A fan should not pass its hum to the fins it is clipped to. Your part sits at each corner of both fan faces, since either face may lie against the fins: eight a fan, 320,000 a year.

Measured from the fan's axis, one corner offers a recess 0.3 mm deep. It is bounded by edges at x = 64.7 and y = 64.7, by the frame's cut corner along x + y = 111.5, and by the air opening of radius 69.6. A 4.3 mm hole at (52.5, 52.5) must stay open for a clip's hook or a screw. The fins touch only beyond x = 57.5. A 1 mm wire presses on the outer pads with about 5 N.

Air reaches 60 °C. The pad must stay put when the fan is off the cooler.

Soft, cheap and quick to place: that points to self-adhesive EPDM sheet, die-cut. EPDM stands the warm air for years.

The sheet is 1 mm thick, so 0.7 mm stands proud of the 0.3 mm recess. The fan then touches the fins only through rubber and its wire clips. The recess edges also keep the pad from creeping sideways.

The outline follows the corner. It stays 0.4 mm inside the recess edges and 0.4 mm back from the air opening, so a pad stuck on slightly askew still lies flat and out of the air. It reaches x = 64.3, which gives a strip 6.8 mm wide over the fins' landing. The outer corners have 0.5 mm radii.

The 4.3 mm hole leaves webs of 2.1 mm toward the opening and 2.4 mm toward the cut corner, wide enough for the die and for peeling from the backing.

The model, in CadQuery:

```python
"""Corner pad."""

import cadquery as cq

FLATS = 136
FLAT_END = 43.5
HOLE_PITCH, HOLE_D = 105, 4.3
BELL_R = 69.6
PAD_T = 1
PAD_EDGE = 64.3
PAD_GAP = 0.4

# where the fan's diagonal side meets the pad's straight edges
diagonal_end = FLATS / 2 + FLAT_END - PAD_EDGE

bell = cq.Workplane("XY").circle(BELL_R + PAD_GAP).extrude(PAD_T)

pad = (
    cq.Workplane("XY")
    .polyline([
        (0, 0),
        (PAD_EDGE, 0),
        (PAD_EDGE, diagonal_end),
        (diagonal_end, PAD_EDGE),
        (0, PAD_EDGE),
    ])
    .close()
    .extrude(PAD_T)
    .cut(bell)
    .edges("|Z")
    .fillet(PAD_T / 2)
    .faces(">Z")
    .workplane(origin=(HOLE_PITCH / 2, HOLE_PITCH / 2, 0))
    .hole(HOLE_D)
)

result = pad
```
